The operator of a hand winch holds this grip and turns a 345 mm crank with up to 300 N. It spins freely on a steel shoulder screw 12 mm in diameter and 100 mm long, between the flat face of the crank arm and the screw's 18 mm head. It gets wet, cold and greasy, and gloves are usual. 2,000 a year.

A moulded polypropylene sleeve needs no grease on the steel screw and does not rust. At 99.5 mm long it takes a whole hand and keeps 0.5 mm of end play between the crank and the screw's head.

The bore is 12.5 mm at the crank and widens to 14.2 mm at the head, with 0.5° of draft so that the core pulls out. The head is 18 mm across, so the grip cannot slip over it.

The outside has the same taper, from 21 to 22.7 mm. The wall is therefore an even 4.25 mm, which cools without sink marks. The thicker end is outward and helps to keep the hand from sliding off. The outer edge beside the crank is rounded to 2 mm.

The model, in CadQuery:

```python
"""Crank grip."""

from math import radians, tan
import cadquery as cq

GRIP_L, GRIP_D, GRIP_BORE, GRIP_DRAFT = 99.5, 21, 12.5, 0.5

flare = GRIP_L * tan(radians(GRIP_DRAFT))

result = (
    cq.Workplane("XZ")
    .polyline([
        (GRIP_BORE / 2, 0),
        (GRIP_D / 2, 0),
        (GRIP_D / 2 + flare, GRIP_L),
        (GRIP_BORE / 2 + flare, GRIP_L),
    ])
    .close()
    .revolve(360, (0, 0), (0, 1))
    .faces("<Z")
    .edges(cq.selectors.RadiusNthSelector(-1))
    .fillet(2)
)
```
